Please design the motor gear for a tiny linear actuator. It sits on a 0.8 mm steel shaft that stands 3.4 mm out of the motor's nose. Measured from the nose face, a straight knurl with 0.89 mm crests runs from 0.65 to 2.15 mm.

It drives a nylon wheel of 40 teeth, module 0.22, 20 degrees, profile shift -0.35, tip diameter 9.2 mm. The wheel's rim lies 1.4 to 2.2 mm from the nose, and the shafts are 5.42 mm apart. We need a reduction of about 4.4:1.

Stall torque is 0.30 mN m and top speed 55,600 rpm, reversing constantly, in air that can be damp. Quantity: 50,000 a year.

40 / 4.4 gives 9 teeth. That few at 20 degrees would need a shift of (17 - 9) / 17 = 0.47 to avoid undercut entirely. I use 0.4, which leaves only a trace and nearly balances the wheel's -0.35, so the 5.42 mm centres fit. The tip diameter is 2.55 mm.

Moulded PA6 suits the load: 0.30 mN m at 0.99 mm radius is 0.30 N on a tooth.

The gear is 2 mm long although the rim is only 0.8 mm. The extra length covers the whole 1.5 mm knurl, which has to carry the torque. The bore is 0.79 mm, held to -0.04 / +0.05, so the 0.89 mm crests bite even in the widest bore. About 0.3 mm of nylon is left between crest and tooth root. A 0.95 mm countersink on the motor side starts it on the shaft.

CAD program (OpenSCAD, mm):

```openscad
// Pinion. z = 0 is its outer end, 2.4 mm from the motor's nose face; +z points to the motor, so the gear ends 0.4 mm short of the nose.

$fn = 96;
eps = 0.01;

MOTOR_X = -5.42;  // the gears' centre distance
MODULE = 0.22;
PRESSURE_ANGLE = 20;
BACKLASH = 0.045;
TIP_CLEAR = 0.07;
ROOT_ROUND = 0.04;
WHEEL_D = 9.2;
PINION_D = 2.55;
PINION_TEETH = 9;
PINION_SHIFT = 0.4;
PINION_L = 2;
PINION_BORE = 0.79;  // pressed on the motor's knurl
PINION_MOUTH_D = 0.95;

function involute(a) = tan(a) * 180 / PI - a;
function polar(r, a) = [r * cos(a), r * sin(a)];
function turn(p, a) = [p.x * cos(a) - p.y * sin(a), p.x * sin(a) + p.y * cos(a)];

// Involute teeth, with roots that clear the mate's tips; the first tooth along +x.
module gear_outline(teeth, outside_d, shift, mate_d) {
    pitch_r = MODULE * teeth / 2;
    base_r = pitch_r * cos(PRESSURE_ANGLE);
    tip_r = outside_d / 2;
    root_r = -MOTOR_X - mate_d / 2 - TIP_CLEAR;
    thick = MODULE * (PI / 2 + 2 * shift * tan(PRESSURE_ANGLE)) - BACKLASH / 2;
    half_base = thick / (2 * pitch_r) * 180 / PI + involute(PRESSURE_ANGLE);
    foot_r = root_r + ROOT_ROUND;
    step = 360 / teeth;

    // flank from the base circle to the tip, as [radius, half angle of the tooth]
    n = 12;
    flank = [for (i = [0:n])
        let (r = base_r + (tip_r - base_r) * pow(i / n, 2))
        [r, half_base - involute(acos(min(base_r / r, 1)))]];

    // root arc through both feet and the root circle, midway between two teeth
    gap = step / 2 - half_base;
    chord = foot_r * sin(gap);
    sag = foot_r * cos(gap) - root_r;
    arc_r = (chord * chord + sag * sag) / (2 * sag);
    sweep = asin(chord / arc_r);
    m = 12;

    tooth = concat(
        [for (i = [0:n]) polar(flank[i][0], -flank[i][1])],
        [[tip_r, 0]],
        [for (i = [n:-1:0]) polar(flank[i][0], flank[i][1])],
        [for (i = [0:m])
            let (t = sweep * (2 * i / m - 1))
            turn([root_r + arc_r * (1 - cos(t)), arc_r * sin(t)], step / 2)]
    );
    polygon([for (k = [0:teeth - 1]) for (p = tooth) turn(p, step * k)]);
}

module pinion() {
    mouth_depth = (PINION_MOUTH_D - PINION_BORE) / 2;  // 90 degree countersink
    difference() {
        linear_extrude(PINION_L)
            gear_outline(PINION_TEETH, PINION_D, PINION_SHIFT, WHEEL_D);
        translate([0, 0, -eps])
            cylinder(d = PINION_BORE, h = PINION_L + 2 * eps);
        translate([0, 0, PINION_L - mouth_depth])
            cylinder(r1 = PINION_BORE / 2, r2 = PINION_MOUTH_D / 2 + eps, h = mouth_depth + eps);
    }
}

pinion();
```
